This part grips the rope in a rope clamp: pulled down it must lock, pushed up it must slip. Datum: its axle's axis, x toward the rope, y up, z toward the back wall.

- The rope, 8 to 13 mm, lies in a channel 14 mm wide about z = 0, with its bottom at x = 45 and 6.5 mm radii in the bottom's corners.
- Axle 6.4 mm; walls at z = 7 and -13. On the side away from the rope a hood joins them, 6.9 mm from the axle's axis, with 5 mm bends inside.
- Return spring: bore 10.1 mm, round the axle from z = -10 to -0.1; its leg pushes up at about (9, 2).
- A safety catch, 2 mm thick, lies at z = 3.6 on a 3.9 mm journal at (28.8, -5.2). It needs a 3 mm peg at (22.0, -12.5). Its spring bears on this part.
- A 2.5 mm pin at (-0.7, -14.1), reaching in to z = 4, must stop the part after 64° of downward swing.

It holds 4 kN along a wet, gritty rope. Quantity: 8,000 a year.

A logarithmic spiral keeps one contact angle on every rope. I choose 35°: the squeeze is 4 / tan 35° = 5.7 kN, and teeth supply the grip that friction alone would not. The face grows from 29.9 to 55 mm in radius, and shut it lies 2.5 mm from the channel's bottom.

There are 28 teeth, 1.5 mm high, leaning 17° downward so that they slip on the way up. Three slots let mud through.

The piece is lost-wax cast in 420 stainless and hardened to 50 HRC, for the teeth's sake. All teeth leave one slide of the wax die. A 3.5 mm web joins the 12.4 mm wide rim to the hub, with ribs along both edges; the upper one takes the spring's leg.

The hub runs from z = -12.2 to a pad at 6.8, so it steadies the cam between the walls. Its 9 mm sleeve carries the spring, and its 6.6 mm bore leaves room for movement in the quench. A post meets the pin at 64°.

CAD program (FreeCAD, mm):

```python
"""Cam."""

from math import asin, atan2, cos, degrees, exp, hypot, log, radians, sin, tan
import FreeCAD as App
import Part
from FreeCAD import Vector

PLAY, GAP = 0.1, 0.1  # off every shank; between faces that slide
INSIDE = 14
PIN_AT = (-0.7, -14.1)
AXLE_D = 6.5
PIN_D = 2.5
CAM_ANGLE, FACE_R, FACE_TOP, FACE_SWEEP = 35, 29.9, 10, 50  # logarithmic spiral
CAM_W, FACE_EDGE, RIM, RIB, CAST_R = 12.4, 1.2, 3.4, 2.8, 0.5  # the face's round edges let it in to 2.5 mm from the channel's bottom
CAM_TOP = FACE_R * sin(radians(FACE_TOP))
WEB_Z, KEEL_Z, PEG_Z = (0, 3.5), -3.5, 5.8  # keel: the rib along the lower edge
HUB_Z, HUB_CHAMFER, SLEEVE_D, SLEEVE_Z, SLEEVE_CHAMFER = 6.3, 1.3, 9, -12.2, 0.5  # the chamfers clear the hood's bends
PAD, PAD_Z = [(1, 4), (15, 4), (7.3, -7.9), (1, -3.4)], INSIDE / 2 - 2 * GAP  # stiffens the neck and runs on the back wall
BITE_R, ROWS, TOOTH, TOOTH_LEAN = 34, 11, (2.2, 0.7, 1.5), 17  # the teeth begin at BITE_R; tooth: root, tip, height
TEETH_Z = [(-3.2, 0, 3.2), (-3.4, 3.4)]  # even and odd rows
MUD_ROWS, MUD_SLOT = (3, 5, 7), (4, 2.4)
CAM_BORE = AXLE_D + PLAY  # with room for the quench
PIVOT, PIVOT_D = (28.8, -5.2), 4
PEG_D, PEG_R, PEG_ANGLE, STOP_D = 3, 10, 243, 4.4
CAM_OPEN = 64
STEM_LEAN = 16
CAM_LEG = 62
CAM_SPRING = dict(wire=1.3, r=5.7)

X, Y, Z = Vector(1, 0, 0), Vector(0, 1, 0), Vector(0, 0, 1)


def polar(r, angle, centre=(0, 0)):
    return centre[0] + r * cos(radians(angle)), centre[1] + r * sin(radians(angle))


def face_r(angle):
    return FACE_R * exp(tan(radians(CAM_ANGLE)) * radians(FACE_TOP - angle))


def face_row(i):
    """Place and outward direction of a row of teeth; the rows are evenly spaced along the face."""
    r = BITE_R + (face_r(FACE_TOP - FACE_SWEEP) - BITE_R) * i / (ROWS - 0.4)
    angle = FACE_TOP - degrees(log(r / FACE_R)) / tan(radians(CAM_ANGLE))
    return polar(r, angle), angle + CAM_ANGLE


def spiral(under, past=0):
    return [polar(face_r(a) - under, a) for a in range(FACE_TOP + past, FACE_TOP - FACE_SWEEP - past - 1, -5)]


def spline(points):
    curve = Part.BSplineCurve()
    curve.interpolate([Vector(x, y, 0) for x, y in points])
    return curve.toShape()


def line(start, end):
    return Part.LineSegment(Vector(*start, 0), Vector(*end, 0)).toShape()


def arc(start, middle, end):
    return Part.Arc(Vector(*start, 0), Vector(*middle, 0), Vector(*end, 0)).toShape()


def slot(length, d):
    """Face of a slot along x, centred on the origin."""
    x, r = (length - d) / 2, d / 2
    return Part.Face(Part.Wire([
        line((-x, -r), (x, -r)),
        arc((x, -r), (x + r, 0), (x, r)),
        line((x, r), (-x, r)),
        arc((-x, r), (-x - r, 0), (-x, -r)),
    ]))


def full_width(face):
    return face.translated(Z * (-CAM_W / 2)).extrude(Z * CAM_W)


tip = spiral(0)[-1]
slope = FACE_TOP - FACE_SWEEP + degrees(asin(CAM_TOP / hypot(*tip)))  # of the lower edge
rib_y = CAM_TOP - RIB / 2
rib_x = (CAM_SPRING["r"] + (CAM_SPRING["wire"] + RIB) / 2 - rib_y * sin(radians(CAM_LEG))) / cos(radians(CAM_LEG))  # the spring's leg lies on the rib's nose
pin_end = degrees(atan2(PIN_AT[1], PIN_AT[0])) + CAM_OPEN
stop = polar((PIN_D + STOP_D) / 2, pin_end + 90, polar(hypot(*PIN_AT), pin_end))

face = spiral(0)
heel = polar(CAM_TOP, slope - 90)
plan = full_width(Part.Face(Part.Wire([
    spline(face),
    line(face[-1], heel),
    arc(heel, (-CAM_TOP, 0), (0, CAM_TOP)),
    line((0, CAM_TOP), face[0]),
])))
# all edges around the spiral face
plan = plan.makeFillet(FACE_EDGE, [edge for edge in plan.Edges if min(v.X for v in edge.Vertexes) > face[0][0] - GAP])

web = Part.makeBox(140, 100, WEB_Z[1] - WEB_Z[0], Vector(-70, -50, WEB_Z[0]))

# rim and top rib
inner = spiral(RIM, 10)
rim = full_width(Part.Face(Part.Wire([
    spline(inner),
    line(inner[-1], (60, -47)),
    line((60, -47), (60, 20)),
    line((60, 20), inner[0]),
])))
rib = full_width(slot(30 + RIB, RIB).translated(Vector(rib_x + 15, rib_y, 0)))

keel_at = polar(35, slope, polar(CAM_TOP - RIB / 2, slope - 90))
keel = slot(50 + RIB, RIB).rotated(Vector(), Z, slope).translated(Vector(*keel_at, 0)).extrude(Z * KEEL_Z)

# the stop for the keeper pin
pin_stop = (
    slot(rib_y - 1 - stop[1] + STOP_D, STOP_D)
    .rotated(Vector(), Z, 90)
    .translated(Vector(stop[0], (stop[1] + rib_y - 1) / 2, 0))
    .extrude(Z * PEG_Z)
)

pad = Part.Face(Part.makePolygon([Vector(x, y, 0) for x, y in PAD + PAD[:1]])).extrude(Z * PAD_Z)
pad_low = min(y for x, y in PAD) + GAP
pad = pad.makeFillet(1, [edge for edge in pad.Edges if edge.BoundBox.ZLength > GAP and edge.CenterOfMass.y > pad_low])
pad = pad.makeFillet(2, [edge for edge in pad.Edges if edge.BoundBox.ZLength > GAP and edge.CenterOfMass.y < pad_low])


def is_foot(edge):
    return (
        edge.BoundBox.ZLength < GAP
        and min(abs(edge.CenterOfMass.z - z) for z in WEB_Z) < GAP
        and edge.Length < 90
    )


cam = web.multiFuse([rim, rib, keel, pin_stop, pad]).removeSplitter()
cam = cam.makeFillet(CAST_R, [edge for edge in cam.Edges if is_foot(edge)])  # the feet of all these

# the peg that stops the catch
peg = Part.makeCylinder(PEG_D / 2, PEG_Z, Vector(*polar(PEG_R, PEG_ANGLE - STEM_LEAN, PIVOT), 0))
cam = cam.fuse(peg).common(plan)
cam = cam.fuse(pad)  # the pad stands proud of the rim

r, e = SLEEVE_D / 2, SLEEVE_CHAMFER
profile = [
    (0, HUB_Z),
    (CAM_TOP - HUB_CHAMFER, HUB_Z),
    (CAM_TOP, HUB_Z - HUB_CHAMFER),
    (CAM_TOP, WEB_Z[0]),
    (r, WEB_Z[0]),
    (r, SLEEVE_Z + e),
    (r - e, SLEEVE_Z),
    (0, SLEEVE_Z),
]
hub = Part.Face(Part.makePolygon([Vector(x, 0, z) for x, z in profile + profile[:1]])).revolve(Vector(), Z, 360)
cam = cam.fuse(hub).removeSplitter()

root, point, height = TOOTH
teeth = []
for i in range(ROWS):
    at, way = face_row(i)
    for z in TEETH_Z[i % 2]:
        foot = Vector(*polar(-0.4, way - TOOTH_LEAN, at), z)
        out = Vector(*polar(1, way - TOOTH_LEAN), 0)
        teeth.append(Part.makeCone(root / 2 + 0.2, point / 2, height + 0.4, foot, out))
cam = cam.multiFuse(teeth)

for i in MUD_ROWS:
    x, y = face_row(i)[0]
    mud_slot = slot(*MUD_SLOT).rotated(Vector(), Y, 90).translated(Vector(x + 2, y, 0)).extrude(X * (-RIM - 4))
    cam = cam.cut(mud_slot)

cam = cam.cut(Part.makeCylinder(CAM_BORE / 2, 2 * INSIDE, Vector(0, 0, -INSIDE)))
cam = cam.cut(Part.makeCylinder(PIVOT_D / 2, 2 * INSIDE, Vector(*PIVOT, -INSIDE)))

result = cam
Part.show(result)
```
